This is the lower half of the body of a 150 g folding quadcopter; everything else is built onto it. Origin on the centre plane, y aft, z up, in mm.
- Four arms turn about vertical axes at (±21, −32.5) and (±23.5, 34.7). Their drums are 9 across with 5.2 bores; the undersides lie at z 39.8 and 24.3.
- Each arm folds by 110° and must be stopped at both ends. Thrust puts up to 66 N·mm on a hinge.
- A battery 27.7 wide, from z 22.2 to 37.2, slides in from the tail as far as y −17.5.
- A tilting camera unit hangs at the front between two cheeks, fixed at x ±14.2, z 28.1, ahead of y −45.3. Its plugs pass into the body.
- The upper half comes down from above and is fixed from below at (±19.3, −47.3), (±11.5, −21) and (±21.7, 43.2).
- A detent leaf, 0.35 thick and 3.6 high, holds each arm open or folded. It stands on edge in two slotted posts, its back 5.45 inboard of the hinge.
- A deck over the battery rests on the middle screw tubes at z 37.45, and is screwed down at (±17.3, 24.4), z 28.
- A video board at z 29 and, from below, a belly cover 26.2 wide are screwed to the same posts at (±10.2, −34.5).
- The battery plugs into a socket 9.9 wide, which stands ahead of it at z 25.
- An LED board and a light bar sit on pegs at (±10.5, −55), at z 41.5 and 42.3.
- Dry use, falls of 1 m, 100,000 a year.

Nearly everything meets this part from above, so I mould it in ABS with the core coming from above. Journals, posts and ribs then stand up from the floor and leave the mould freely. Only the camera's bosses, pegs and bulkhead window face forward; one slide forms them.

The walls are 1.1 mm. The pocket of each folded front arm cuts a groove into the side wall near y −13, which alone would leave only 0.4 mm at the seam, too little for a fall. So a pad backs each groove on the inside, from the floor up to the seam and from y −15 to −9. It is 0.7 mm thick at the seam, which makes 1.1 mm again at the groove's deepest point, and it stands on the floor so that the core still leaves freely. Beside and below the groove the wall is up to 1.8 mm thick and can sink, so look for marks there too.

Each hinge gets a 5 mm journal, which leaves 0.2 mm in the drum's bore, on a 7 mm seat. A 2.8 mm core hole leaves 1.1 mm of wall in the journal, but 2.1 mm in the seat, about twice the shell's wall.

The pockets that the arms sweep end in the stops. Ribs back them, 3 mm thick on the open side. Ribs and hinge seats as thick as these can sink the outer face, so look for marks there on the first mouldings.

Six 6 mm tubes take the shell screws from below. The front and tail ones end in 1 mm sockets, which centre the upper half before the screws go in. Low ribs and tabs beside the battery guide it and hold the waist of the upper half in line.

CAD program (build123d, mm):

```python
"""Lower shell."""

import math
from functools import cache
from build123d import *

WALL = 1.1
DRAFT, BOSS_DRAFT = 1.0, 0.7
SLOPE = math.tan(math.radians(DRAFT))
SUB = Mode.SUBTRACT
BIG_PILOT = 1.35
BIG_CLEAR = 1.9
BIG_RECESS = 3.6
BIG_BOSS = 3.8
SMALL_PILOT = 1.1
SMALL_BOSS = 3.2
ARMS = {
    "front": dict(hinge=(21, -32.5), base=39.7, length=82, heading=-30, fold=110, outward=-1, drum=9.6, neck=19, neck_half=4, half=(6.7, 5.8), screws=(26, 42, 58)),
    "rear": dict(hinge=(23.5, 34.7), base=24.2, length=77.5, heading=30, fold=-110, outward=1, drum=8.3, neck=12.5, neck_half=3.4, half=(5.4, 5.2), screws=(19, 38, 57)),
}
ARM_TOP = 9.6
NECK_LOW = 1.3
DRUM_R = 4.5
DRUM_LOW = 0.1
WIRE_Z = 4.9
JOURNAL_D, JOURNAL_GAP, SEAT_D, END_PLAY = 5, 3.2, 7, 0.1  # the wires pass through the gap between a hinge's two journals
STOP_FROM, STOP_T = 3.5, {"front": (3, 1.4), "rear": (3, 2)}  # stop ribs: open, folded
LEAF_T = 0.35
LEAF_H = 3.6
LEAF_LOW = -0.85
LEAF_NOSE = 1.4
LEAF_SPANS = (-7.5, 12.7)
LEAF_END = 1
LEAF_SLOT = 0.75
NOTCH = 0.45
PRELOAD = 0.35
LEAF_BACK = DRUM_R - NOTCH - PRELOAD + LEAF_NOSE + LEAF_T  # from the hinge to the leaf's back
NOSE_Y, TAIL_Y, BELLY_Z, CHIN_Z, BULKHEAD_Y = -68, 52.6, 19, 37.3, -45.3
BAR_Z, BAR_EAR = (42.3, 45.8), 1.3
SHOULDER_SEAM, WAIST_SEAM, WAIST = 49.6, 32.8, 17.4
SEAM = [(-75, BAR_Z[1]), (-54, BAR_Z[1]), (-42, SHOULDER_SEAM), (-11, SHOULDER_SEAM), (1, WAIST_SEAM), (62, WAIST_SEAM)]
PLAN = [(15, NOSE_Y), (22.6, -54), (26, -41.5), (25.8, -22.5), (WAIST, -8), (WAIST, 30), (16.4, 60)]
FORK = [(14.5, 19.5), (20.6, 22), (29.3, 28.3), (28.6, 38.5), (19, TAIL_Y), (14.5, TAIL_Y)]
FORK_LOW = 22
TUB = [(-50, 16.3, 17.8, 21, 18.6), (-24, 15, 17.3, 21.8, 17.7), (20, 12.6, 17.3, 23.3, 17.7), (30, 12.6, 17.3, 23.3, 17.7), (60, 12.6, 16.4, 23.3, 16.7)]
BROW = [(28, [(11, -57), (15, -52), (16.4, -41), (16.2, -30), (14, -27)]), (39.4, [(14, -64.5), (20.8, -53.5), (25.2, -40.5), (25, -27.5), (16, -22.5)]),
        (BAR_Z[0], [(14.6, -66.5), (22.2, -54), (25.8, -41.3), (25.4, -27.2), (16, -22.2)]), (51, [(14.8, -66.7), (22.7, -54), (26, -41.5), (25.6, -27), (16, -22)])]
NOSE_SCREW, MID_SCREW, TAIL_SCREW, DECK_SCREW = (19.3, -47.3), (11.5, -21), (21.7, 43.2), (17.3, 24.4)
TUBE_D, NOSE_SEAT_Z, TAIL_SEAT_Z, DECK_FOOT_Z = 6, 43.6, 28, 28
SOCKET_DEEP, SOCKET_PLAY = 1, 0.15  # the nose and tail bosses stand in sockets of their tubes, which pilot the shells
GUIDES_Y, TAB_HIGH = (-12, 2, 10, 18), 2.4  # ribs beside the battery; those in the waist rise as tabs behind the upper shell's wall
LAMP_PEG, LAMP_PEG_D = (10.5, -55), 1.75  # locates the LED board and the light bar
HATCH_Y, HATCH_HALF, HATCH_DEEP, HATCH_SCREW = (-42.5, -26), 13.2, 2.4, (10.2, -34.5)
TILT_Z = 23.5
CHEEK_SCREW, CHEEK_PEG_Z, CHEEK_BOSS_L = (14.2, 4.6), -1.6, 5.5
PACK_HALF = 13.85
PACK_Y = (-17.5, 60)
PACK_Z = (22.2, 37.2)
PACK_GAP = 0.25
BAY_HALF, DECK_Z = PACK_HALF + PACK_GAP, PACK_Z[1] + PACK_GAP
MOUTH_FLARE = 0.7
KEEL_X, KEEL_H = (9, 10.2), 1.2  # two keels under the pack pass notches in the sill, so that it goes in one way up only
PLUG_HALF = 4.5
PLUG_Z = (25, 29.5)
LATCH_HALF = 6
LATCH_NOTCH_Z = 40.6
LED_T = 0.8
VIDEO_Z = 29


def polar(radius, degrees, centre=(0, 0)):
    return (centre[0] + radius * math.cos(math.radians(degrees)), centre[1] + radius * math.sin(math.radians(degrees)))


def mirrored(half):
    """A whole outline from its half on +x."""
    return [*half, *((-x, y) for x, y in reversed(half))]


def inset(points, by):
    """A counter-clockwise outline with every side moved inward."""
    moved = []
    for before, here, after in zip([points[-1], *points], points, [*points[1:], points[0]]):
        a, b = ((Vector(*q) - Vector(*p)).normalized() for p, q in ((before, here), (here, after)))
        moved.append(tuple(Vector(*here) + Vector(-a.Y - b.Y, a.X + b.X) * (by / (1 + a.dot(b))))[:2])
    return moved


def block(x, y, z):
    """A box between the given limits."""
    (x0, x1), (y0, y1), (z0, z1) = sorted(x), sorted(y), sorted(z)
    return Solid.make_box(x1 - x0, y1 - y0, z1 - z0, Plane((x0, y0, z0)))


def post(start, end, d, draft=BOSS_DRAFT):
    """A round boss or core pin that narrows from start to end."""
    way = Vector(end) - Vector(start)
    plane, tip = Plane(start, z_dir=way), d / 2 - way.length * math.tan(math.radians(draft))
    return Solid.make_cone(d / 2, tip, way.length, plane) if draft else Solid.make_cylinder(d / 2, way.length, plane)


def upright(at, z0, z1, d, draft=BOSS_DRAFT):
    return post((*at, z0), (*at, z1), d, draft)


def prism(points, z0, z1, draft=0.0):
    """An outline in plan, drawn from z0 to z1 and narrowing on the way."""
    face = Face(Wire.make_polygon([(x, y, z0) for x, y in points]))
    face = face if face.normal_at().Z * (z1 - z0) > 0 else -face
    return Solid.extrude_taper(face, (0, 0, z1 - z0), draft) if draft else Solid.extrude(face, (0, 0, z1 - z0))


def rib(x, y, z0, z1, draft=BOSS_DRAFT):
    return prism([(x[0], y[0]), (x[1], y[0]), (x[1], y[1]), (x[0], y[1])], z0, z1, draft)


def web(start, end, thick, z0, z1):
    """A straight rib between two points in plan; it has that thickness at its free edge z0 and grows toward z1."""
    aside = math.degrees(math.atan2(end[1] - start[1], end[0] - start[0])) + 90
    return prism([polar(s * thick / 2, aside, at) for at, s in ((start, 1), (start, -1), (end, -1), (end, 1))], z0, z1, -BOSS_DRAFT)


def along_arm(profile, half=15):
    """A side view (x, z), drawn right through along y."""
    return Solid.extrude(Face(section(-half, profile)), (0, 2 * half, 0))


def across(profile, half=40):
    """A side view (y, z), drawn right through along x."""
    return Solid.extrude(Face(Wire.make_polygon([(-half, y, z) for y, z in profile])), (2 * half, 0, 0))


def section(y, points, curved=()):
    """A closed outline (x, z) at y; the points named in curved lie in the middle of a curve."""
    spots = [Vector(x, y, z) for x, z in points]
    edges = []
    for k, spot in enumerate(spots):
        if k + 1 in curved:
            edges.append(Edge.make_spline([spot, spots[k + 1], spots[(k + 2) % len(spots)]], parameters=[0, 0.5, 1]))
        elif k not in curved:
            edges.append(Edge.make_line(spot, spots[(k + 1) % len(spots)]))
    return Wire(edges)


def both(*solids):
    """Features of the left side together with their twins on the right."""
    return [*solids, *(s.mirror(Plane.YZ) for s in solids)]


def seat_z(end):
    """The face on which a hinge drum turns."""
    return ARMS[end]["base"] + DRUM_LOW - END_PLAY


def journal_end(end, way):
    """Where the upper (1) or lower (-1) journal of a hinge ends."""
    return ARMS[end]["base"] + WIRE_Z + way * JOURNAL_GAP / 2


def journal_rims(part, way):
    return [e for e in part.edges().filter_by(GeomType.CIRCLE) if abs(e.radius - JOURNAL_D / 2) < 0.06 and any(abs(e.arc_center.Z - journal_end(end, way)) < 0.01 for end in ARMS)]


def below_seam():
    return across([*SEAM, (SEAM[-1][0], 0), (SEAM[0][0], 0)])


def bay_mouth():
    """The flared opening in the tail through which the battery slides, with notches for its latch and its keels."""
    mouth = mirrored([(BAY_HALF - 0.05, PACK_Z[0]), (BAY_HALF + 0.1, WAIST_SEAM), (BAY_HALF, DECK_Z)])
    through = (TAIL_Y - 4, TAIL_Y + 26)
    return [Solid.make_loft([section(y, mouth) for y in through], ruled=True),
            Solid.make_loft([section(TAIL_Y - MOUTH_FLARE + out, inset(mouth, -out)) for out in (-0.1, 2)], ruled=True),
            rib((-LATCH_HALF - 0.5, LATCH_HALF + 0.5), through, DECK_Z - 1, LATCH_NOTCH_Z),
            *both(rib((KEEL_X[0] - 0.45, KEEL_X[1] + 0.45), through, PACK_Z[0] + 1, PACK_Z[0] - KEEL_H - PACK_GAP))]


def leaf_bearings(end):
    """Where a left detent leaf bears on its two posts, and the way along y in which it ends there."""
    (x, y), outward = ARMS[end]["hinge"], ARMS[end]["outward"]
    return [(x - LEAF_BACK, y + outward * span, outward * math.copysign(1, span)) for span in LEAF_SPANS]


def leaf_top(end):
    return ARMS[end]["base"] + LEAF_LOW + LEAF_H


def camera_recess(depth=0.0):
    """The room under the chin in which the camera hangs."""
    profile = [(-75, 10), (BULKHEAD_Y + (CHIN_Z - 10) * SLOPE, 10), (BULKHEAD_Y, CHIN_Z), (-61, CHIN_Z), (-66.8, BAR_Z[0] - 0.6), (-75, BAR_Z[0] - 0.6)]
    return across(inset(profile, -depth))


@cache
def lower_skin(depth=0.0):
    """The lower body as one solid, or what lies that deep under its surface."""
    tub = [section(y, inset(mirrored([(belly, BELLY_Z), (side, side_z), (waist, WAIST_SEAM), (waist + 0.35, 53)]), depth)) for y, belly, side, side_z, waist in TUB]
    brow = [Wire.make_polygon([(x, y, z) for x, y in inset(mirrored(half), depth * (1.25 if z < BAR_Z[0] else 1.1))]) for z, half in BROW]
    fork = inset([(10, FORK[0][1]), *FORK[:-1], (10, TAIL_Y)], depth)
    with BuildPart() as skin:
        add(Solid.make_loft(tub, ruled=True))
        add(Solid.make_loft(brow, ruled=True))
        add(camera_recess(depth), mode=SUB)
        add(across([(TAIL_Y - depth - 0.3, 15), (80, 15), (80, 60), (TAIL_Y - depth + 0.5, 60)]), mode=SUB)
        add(both(prism(fork, WAIST_SEAM + depth, FORK_LOW + depth, DRAFT)))
    return skin.part


def beside_arm(end, folded, along, aside):
    """A point in plan by a left arm that is folded by that share of its range; aside counts the way it folds."""
    arm = ARMS[end]
    heading = arm["heading"] + folded * arm["fold"]
    return polar(aside, heading + math.copysign(90, arm["fold"]), polar(along, heading, arm["hinge"]))


def arm_sweep(end):
    """The pocket that a left arm sweeps; its two ends are the hinge's stops."""
    arm = ARMS[end]
    neck, beam = arm["neck_half"] + 0.02, arm["half"][0] + 0.2
    points = [beside_arm(end, *at) for at in ((0, 0, -neck), (0, 16, -neck), (0.4, 45, 0), (1, 45, -8), (1, 45, beam),
                                              (1, arm["neck"] - 0.5, beam), (1, arm["neck"] - 2, neck), (1, 0, neck))]
    lean = (55 - arm["base"] - NECK_LOW) * math.tan(math.radians(0.6))
    return prism(inset(points if arm["fold"] > 0 else points[::-1], -lean), 55, arm["base"] - 0.3, 0.6)


def stop_ribs(end):
    """The two ribs against which a left arm's neck stops"""
    neck = ARMS[end]["neck_half"]
    return [prism([beside_arm(end, folded, along, s * (neck + out)) for along, out in ((STOP_FROM, 0), (11, 0), (11, thick), (STOP_FROM, thick))],
                  ARMS[end]["base"] + ARM_TOP + 1, BELLY_Z, -BOSS_DRAFT) for folded, s, thick in zip((0, 1), (-1, 1), STOP_T[end])]


def cheek_mounts():
    """The screw boss and the peg that carry the left cheek."""
    x, z = CHEEK_SCREW
    return [post((x, BULKHEAD_Y + 0.6, TILT_Z + dz), (x, BULKHEAD_Y - length, TILT_Z + dz), d) for dz, length, d in ((z, CHEEK_BOSS_L, BIG_BOSS), (CHEEK_PEG_Z, 2.5, 2.2))]


def camera_window():
    """The camera's plugs pass through the window; its leads then lie in the slot behind the right cheek"""
    through = (BULKHEAD_Y - 1, BULKHEAD_Y + 2)
    return [block((-9.5, 9.5), through, (BELLY_Z + 2.5, 33.5)), block((-CHEEK_SCREW[0] - 0.2, 0), through, (TILT_Z + CHEEK_PEG_Z + 1.4, TILT_Z + CHEEK_SCREW[1] - 2.2))]


def hatch_recess(grow=0.0):
    return rib((-HATCH_HALF - grow, HATCH_HALF + grow), (HATCH_Y[0] - grow, HATCH_Y[1] + grow), BELLY_Z + grow / 2, BELLY_Z + HATCH_DEEP + grow, 0)


def screw_recesses():
    """The counterbores through which the six shell screws go in from below."""
    return both(upright(NOSE_SCREW, CHIN_Z - 1, NOSE_SEAT_Z - 1.2, BIG_RECESS), upright(MID_SCREW, BELLY_Z - 1, DECK_Z - 1.2, BIG_RECESS + 0.3),
                upright(TAIL_SCREW, FORK_LOW - 3, TAIL_SEAT_Z - 1.2, BIG_RECESS + 0.1))


@cache
def make_lower_shell():
    clip = lower_skin(WALL / 2)
    floor, led_seat = BELLY_Z + WALL / 2, BAR_Z[0] - LED_T
    sockets = ((NOSE_SCREW, NOSE_SEAT_Z), (TAIL_SCREW, TAIL_SEAT_Z))
    socket_y = (PACK_Y[0] - 6.4, PACK_Y[0] - 1.3)
    with BuildPart() as shell:
        add(lower_skin())
        add(lower_skin(WALL), mode=SUB)
        add(both(*(stop & clip for end in ARMS for stop in stop_ribs(end))))
        add(both(rib((15.8, 19), (-15, -9), floor, SHOULDER_SEAM + 1) & clip))  # backs the groove that a folded front arm's pocket cuts into the side wall
        add(below_seam(), mode=Mode.INTERSECT)
        add([block((-30, 30), (-75, PLAN[1][1]), (BAR_Z[0], 55)), *both(arm_sweep("front"), arm_sweep("rear")), *bay_mouth()], mode=SUB)
        # everything that stands on the floor
        standing = [*(upright(at, z + SOCKET_DEEP, floor, TUBE_D, -BOSS_DRAFT) for at, z in sockets), web(NOSE_SCREW, polar(6, -15, NOSE_SCREW), 2.4, NOSE_SEAT_Z, CHIN_Z),
                    upright(MID_SCREW, floor, DECK_Z, TUBE_D), upright(DECK_SCREW, floor, DECK_FOOT_Z, SMALL_BOSS + 0.1),
                    upright(HATCH_SCREW, BELLY_Z + HATCH_DEEP, VIDEO_Z, SMALL_BOSS + 0.2),
                    upright(LAMP_PEG, CHIN_Z, led_seat, SMALL_BOSS), upright(LAMP_PEG, led_seat - 0.1, BAR_Z[0] + BAR_EAR + 1.5, LAMP_PEG_D + 0.05, 2),
                    rib((6.5, 7.6), (PACK_Y[0], TAIL_Y - 1), floor, PACK_Z[0], 0),
                    rib((BAY_HALF, BAY_HALF + 1.25), (DECK_SCREW[1] + 3, TAIL_Y), floor, DECK_FOOT_Z - 0.2),  # with the deck's skirt it walls the wires off from the bay
                    *(rib((BAY_HALF, 19), (y - 0.7, y + 0.7), floor, WAIST_SEAM - 1) for y in GUIDES_Y)]
        x, y = ARMS["rear"]["hinge"]  # the fork's floor is thicker between the journal and its stops
        standing.append(rib((x - DRUM_R + NOTCH + PRELOAD + 0.2, 30), (y - 12, y + 6), floor, ARMS["rear"]["base"] - 0.3))
        for end, arm in ARMS.items():
            standing.append(upright(arm["hinge"], seat_z(end), floor, SEAT_D, -BOSS_DRAFT))
            standing += [rib((x - 1.3, x + 1.7), (y, y + way * (LEAF_END + 1.2)), leaf_top(end), floor, -BOSS_DRAFT) for x, y, way in leaf_bearings(end)]
        add(both(*(feature & clip for feature in standing)))
        add(both(*(block((x, x + LEAF_SLOT), (y - way * 0.5, y + way * (LEAF_END + 0.15)), (leaf_top(end) - LEAF_H, leaf_top(end) + 0.1))
                   for end in ARMS for x, y, way in leaf_bearings(end))), mode=SUB)
        add(both(*(upright(arm["hinge"], seat_z(end) - 0.2, journal_end(end, -1), JOURNAL_D) for end, arm in ARMS.items())))
        chamfer(journal_rims(shell, -1), 0.3)
        inside, tip = WAIST - WALL + 0.15, WAIST_SEAM + TAB_HIGH
        tab = [(BAY_HALF + 0.2, WAIST_SEAM - 1.1), (inside, WAIST_SEAM - 1.1), (inside, tip - 1.2), (inside - 0.8, tip), (BAY_HALF + 0.3, tip)]
        add(both(*(Pos(0, y) * along_arm(tab, 0.55) for y in GUIDES_Y[1:])))
        # cradle of the battery socket
        add([rib((-6.3, 6.3), (socket_y[0] - 1.2, socket_y[0]), floor, PLUG_Z[1]), *both(
            rib((PLUG_HALF + 0.5, PLUG_HALF + 1.8), (socket_y[0] - 1, PACK_Y[0] - 0.1), floor, PLUG_Z[1]),
            rib((3.4, PLUG_HALF + 1.6), (socket_y[1], PACK_Y[0] - 0.1), floor, PLUG_Z[1]),
            rib((3.4, PLUG_HALF + 1), (socket_y[0] - 0.5, socket_y[1] + 0.5), floor, PLUG_Z[0]))])
        add([hatch_recess(1.0), *both(*cheek_mounts())])
        add([hatch_recess(), block((-7.5, 7.5), (HATCH_Y[0] + 1.2, HATCH_Y[1] - 1.2), (BELLY_Z, BELLY_Z + 5)), *camera_window(), *screw_recesses()], mode=SUB)
        x, z = CHEEK_SCREW
        add(both(*(upright(arm["hinge"], journal_end(end, -1), floor, 2.8) & lower_skin(WALL + 0.1) for end, arm in ARMS.items()),
                 *(upright(at, z1, z1 - 1.5, BIG_CLEAR, 0) for at, z1 in (*sockets, (MID_SCREW, DECK_Z))),
                 *(upright(at, z, z + SOCKET_DEEP, BIG_BOSS - 0.1 + SOCKET_PLAY, -6) for at, z in sockets),
                 upright(DECK_SCREW, DECK_FOOT_Z, DECK_FOOT_Z - 4.2, SMALL_PILOT + 0.05), upright(HATCH_SCREW, VIDEO_Z, BELLY_Z, SMALL_PILOT, 0),
                 post((x, BULKHEAD_Y - CHEEK_BOSS_L, TILT_Z + z), (x, BULKHEAD_Y + 0.1, TILT_Z + z), BIG_PILOT, 0)), mode=SUB)
    return shell.part


result = make_lower_shell()
```
